An upright shaft drives the yarn feeders of a knitting machine at 300 rpm. It rises from a gear inside the machine's bed, and needs a column round it that holds its upper bearing. Heights are from the bed's top.

- Foot: a steel plate 28 mm thick lies on the bed, with a 70.1 mm bore for the column.
- Shaft: 30 mm across, put in from below.
- Bearing: 6205 (25 x 52 x 15 mm), with its upper face at 622.5 mm. It carries the shaft, gear and pulleys, about 12 kg, and must not creep upward.
- Pulleys: a 33 mm hub stands on the bearing's inner ring. From 628.5 mm up a disc 240 mm across turns over the column.

Belts load the bearing sideways with up to 160 N. The shaft has to stay upright, or its gear runs out of mesh. Air is warm and full of lint. One a machine, 120 a year.

Stiffness matters here, not strength: the column keeps a gear shaft upright against 160 N at 615 mm height.

I take thick-walled S235 tube, 70 mm outside and 45 mm inside, which fits the foot's bore once its end is turned, and can be welded to it. Above the foot the free length is 587 mm, so the bearing gives way by 160 x 587³ / (3 x 210,000 x 977,000) = 0.05 mm. Bending is 160 x 587 / 27,900 = 3.4 MPa.

The tube's own bore leaves 7.5 mm round the shaft, so only the top is bored. There a seat of 51.99 mm grips the bearing's outer ring. Below it a shoulder 3.5 mm wide carries the weight of shaft and pulleys; above it a circlip groove stops the bearing from creeping up.

The column ends 5 mm above the bearing, at 627.5 mm. That leaves metal over the groove and 1 mm of air under the turning disc. Both ends are faced on the lathe, and the outside is painted. Rolled tube can be 0.7 mm over its 70 mm, and the foot's bore leaves only 0.1 mm, so where it is over size the lowest 28 mm is turned down to 70 mm in the same setting.

CAD program (FreeCAD, mm):

```python
"""Left column."""

import FreeCAD as App
import Part
from FreeCAD import Vector

TIGHT = 0.01
BED_Z1 = 1270
CIRCLIPS = {25: (23.9, 1.2), 52: (55, 2)}  # DIN 471 and 472: groove, thickness
COLUMN_D = 70
COLUMN_BORE = 45
COLUMN_LIP = 5
LOWER_RING = (975, 1880)
FEEDER_TIERS = (31, 66)
WHEEL_H = 37
LEFT_WHEEL_Z = LOWER_RING[1] + FEEDER_TIERS[0] - WHEEL_H / 2


def mouth(d, z, by):
    """A lead-in at the top of a bore that ends at z."""
    return Part.makeCone(d / 2, d / 2 + by, by, Vector(0, 0, z - by))


def circlip_groove(d, z):
    groove, t = CIRCLIPS[d]
    return Part.makeCylinder(groove / 2, t + 0.1, Vector(0, 0, z))


def column_bore(wheel_z):
    """Housing seat 6205, under the variable pulleys."""
    seat = wheel_z - BED_Z1
    top = seat + COLUMN_LIP
    seat_d = 52 - TIGHT
    return [
        Part.makeCylinder(COLUMN_BORE / 2, top),
        Part.makeCylinder(seat_d / 2, COLUMN_LIP + 15, Vector(0, 0, seat - 15)),
        mouth(seat_d, top, 0.5),
    ]


wheel_z = LEFT_WHEEL_Z

column = Part.makeCylinder(COLUMN_D / 2, wheel_z - BED_Z1 + COLUMN_LIP)
for tool in column_bore(wheel_z):
    column = column.cut(tool)
column = column.cut(circlip_groove(52, wheel_z - BED_Z1))

result = column.removeSplitter()
Part.show(result)
```
